In a multirotor's hub, octagonal tubes lie between two flat plates. This part is one half of the clamp that holds a tube to a plate. The same part, turned over, forms the other half.

Measured from the tube's axis:
- The tube is 25 mm wide and 38 mm high, its corners cut by 6.5 mm each way and rounded to 3 mm. It is thin-walled laminate and must not be crushed.
- The plate's inner face is 23 mm away. Two M3 screws, 20 mm apart across the tube, come 6 mm through it.
- The halves are joined by M3 screws 20 mm to each side, one driven from above and one from below.
- Cables cross 16 to 24 mm to the side, from 9.4 mm above the axis. Screw heads, 3 mm high, stay below them.
- Along the tube, electronics begin 5 mm from the clamp's middle.

In a hard landing the tube presses on the clamp with up to 720 N. 2,400 are needed a year.

Because the part mates with itself, one ear has a 3.2 mm clearance hole and the other an M3 thread. Turned over, each screw finds its thread, and one drawing covers both halves.

I mill it from 7075 plate, 7 mm thick, which leaves 1.5 mm to the electronics. The seat bears on the tube's crown and is slightly free at the sides. The ears start 0.3 mm apart and close on each other, which limits the squeeze on the laminate.

Over the crown there is only 4 mm of metal. The plate screws sit 10 mm off centre, above the tube's corner flats, where there is 8 mm. The threads run right through to the seat, and screws reaching in 6 mm stop short of the tube.

The side walls are 3 mm, so the body ends 15.5 mm from the axis, inside the cables. The ears are 6 mm high, which puts a screw head's top at 9 mm, just under them. A 1.7 mm fillet joins ear and wall.

The part in CadQuery (millimetres):

```python
"""Hub clamp, drawn as the upper half. The tube's axis runs along z through the origin, and y points up to the plate."""

import math
import cadquery as cq

M3_CLEAR = 3.2
CLAMP_PLAY = 0.05
HUB_GAP = 46
BOOM_W, BOOM_H, BOOM_FLAT, BOOM_CORNER = 25, 38, 6.5, 3
CLAMP_T, CLAMP_WALL, CLAMP_BEVEL, CLAMP_SCREWS = 7, 3, 2, 20
CLAMP_GAP = 0.3  # the screws draw the ears together, which sets the squeeze on the tube
PLATE_THREAD = 10  # runs out on the seat's corner flat
CLAMP_SIDE = BOOM_W / 2 + CLAMP_WALL
EAR_X, EAR_END, EAR_H, EAR_FILLET = 20, 23.3, 6, 1.7


def mirrored(half):
    """A closed outline from its half at +x."""
    return [*half, *[(-x, y) for x, y in reversed(half) if x]]


def boom_corners(grow=0):
    w, h, flat = BOOM_W / 2 + grow, BOOM_H / 2 + grow, BOOM_FLAT + grow * (2 - math.sqrt(2))
    return mirrored([(w - flat, -h), (w, flat - h), (w, h - flat), (w - flat, h)])


top = HUB_GAP / 2
bevel = CLAMP_BEVEL

outline = mirrored([(EAR_END, CLAMP_GAP / 2), (EAR_END, EAR_H), (CLAMP_SIDE, EAR_H), (CLAMP_SIDE, top - bevel), (CLAMP_SIDE - bevel, top)])

# free at the sides, bearing on the tube's crown
seat = (
    cq.Workplane("XY", origin=(0, -CLAMP_PLAY / 2, -CLAMP_T / 2))
    .polyline(boom_corners(CLAMP_PLAY / 2))
    .close()
    .extrude(CLAMP_T)
    .edges("|Z")
    .fillet(BOOM_CORNER + CLAMP_PLAY / 2)
)

clamp = (
    cq.Workplane("XY", origin=(0, 0, -CLAMP_T / 2))
    .polyline(outline)
    .close()
    .extrude(CLAMP_T)
    .edges("|Z")
    .filter(
        lambda e: math.isclose(abs(e.Center().x), CLAMP_SIDE, abs_tol=1e-4)
        and math.isclose(e.Center().y, EAR_H, abs_tol=1e-4)
    )
    .fillet(EAR_FILLET)
    .cut(seat)
)

for x, d in ((EAR_X, M3_CLEAR), (-EAR_X, 3)):
    bore = cq.Workplane("XZ", origin=(x, EAR_H, 0)).circle(d / 2).extrude(EAR_H)
    clamp = clamp.cut(bore)

threads = (
    cq.Workplane("XZ", origin=(0, top, 0))
    .pushPoints([(side * CLAMP_SCREWS / 2, 0) for side in (1, -1)])
    .circle(3 / 2)
    .extrude(PLATE_THREAD)
)
clamp = clamp.cut(threads)

result = clamp
```
